The robot wears ordinary laced shoes, size 40, on a flat metal foot. Without a heel inside, the shoe slips off as the foot lifts. Please design that heel, one for each foot, 100 a year.

Datum: the foot plate's top face, and the ankle axis 57 mm above it; y runs back from the axis.
- The plate is 5 mm thick and ends at y = 60. It has holes for 2.9 mm self-tapping screws at y = 49, 11 mm either side of the middle, driven from below.
- Inside, the shoe's heel ends at about y = 73 and is about 59 mm wide at y = 56.
- The shin and its fittings sweep a radius of 40 mm about the ankle axis.

The robot's weight goes through the plate. Your part feels only the pull of the laces, about 50 N. Keep it light, since it swings at the end of the leg.

What holds a shoe on is the shape of its heel, so the filler copies the inside of the shoe, about 0.2 mm smaller all round. That doubly curved form comes straight from sintered PA12; milling it would take long, and a mould isn't worth it for 100 a year. It stays unpainted inside the shoe.

The front face stands at y = 42, and the top is 45 mm above the plate. The corner between them is 43.7 mm from the ankle axis, which leaves 3.7 mm to the sweeping shin.

Because it swings with the foot, it is hollow, with 2 mm walls and an open underside. The plate closes that opening as far as it reaches.

Two 8 mm posts run from the plate to the roof. Each has a 2.3 mm hole, 10 mm deep, into which a 2.9 mm screw cuts its own thread. Carried through to the roof, the posts also stiffen it.

CAD program (CadQuery, mm):

```python
"""Heel filler. The shoe's counter grips it. The origin is on the ankle axis, z up: the plate's top face lies at z = -57."""

import math
import cadquery as cq

ANKLE_HEIGHT = 78
WALL = 2
SOLE = 16
FOOT_PLATE = 5
HEEL_FILLER, HEEL_HEIGHT, HEEL_SCREWS = (42, 76), 50, [(-11, 49), (11, 49)]
INSOLE = SOLE - ANKLE_HEIGHT
SHOE_ROWS = ((-184, 12, 12), (-174, 27, 22), (-155, 38, 29), (-128, 44, 35), (-100, 43, 46), (-70, 40, 62), (-40, 37, 72), (-5, 37, 72),
             (30, 37, 71), (56, 32, 70), (71, 20, 64), (76, 7, 52))  # place, half width, height over the sole
SHOE_FULL = 2.8


def block(x0, x1, y0, y1, z0, z1):
    return cq.Workplane("XY", origin=(x0, y0, z0)).box(x1 - x0, y1 - y0, z1 - z0, centered=False)


def on_row(row, full, angle):
    z, half, high = row
    c, s = math.cos(math.radians(angle)), math.sin(math.radians(angle))
    reach = (abs(c) ** full + abs(s) ** full) ** (-1 / full)
    return cq.Vector(half * reach * c, high * reach * s, z)


def sculpt(rows, full, wall=0):
    """A smooth solid along z through rows. With a wall, the room inside it."""
    sections = []
    for k, (z, half, high) in enumerate(rows):
        a, b = rows[max(k - 1, 0)], rows[min(k + 1, len(rows) - 1)]
        lean = math.atan2((b[1] - a[1] + b[2] - a[2]) / 2, b[0] - a[0])
        rise = 1 if k == 0 else -1 if k == len(rows) - 1 else math.sin(lean)
        inward = wall * math.cos(lean)
        row = (z + wall * rise, half - inward, high - inward)
        points = [on_row(row, full, 97.5 + 15 * i) for i in range(24)]
        sections.append(cq.Wire.assembleEdges([cq.Edge.makeSpline(points, periodic=True, parameters=list(range(25)))]))
    return cq.Solid.makeLoft(sections)


def last(wall=0):
    """The form of the shoe's upper, with its image under the insole."""
    plane = cq.Plane(origin=(0, 0, INSOLE - 1), xDir=(1, 0, 0), normal=(0, 1, 0))
    return cq.Workplane(obj=sculpt(SHOE_ROWS, SHOE_FULL, wall).moved(cq.Location(plane)))


span = HEEL_FILLER
high = HEEL_HEIGHT
screws = HEEL_SCREWS

base = INSOLE + FOOT_PLATE
posts = cq.Workplane("XY", origin=(0, 0, base - 2)).pushPoints(screws).circle(8 / 2).extrude(90)
room = (
    last(2.7 + WALL)
    .intersect(block(-60, 60, span[0] + WALL, span[1] - WALL, base - 1, INSOLE + high - WALL))
    .cut(posts)
)
pilots = cq.Workplane("XY", origin=(0, 0, base)).pushPoints(screws).circle(2.3 / 2).extrude(10)

result = (
    last(2.7)
    .intersect(block(-60, 60, *span, base, INSOLE + high))
    .cut(room)
    .cut(pilots)
)
```
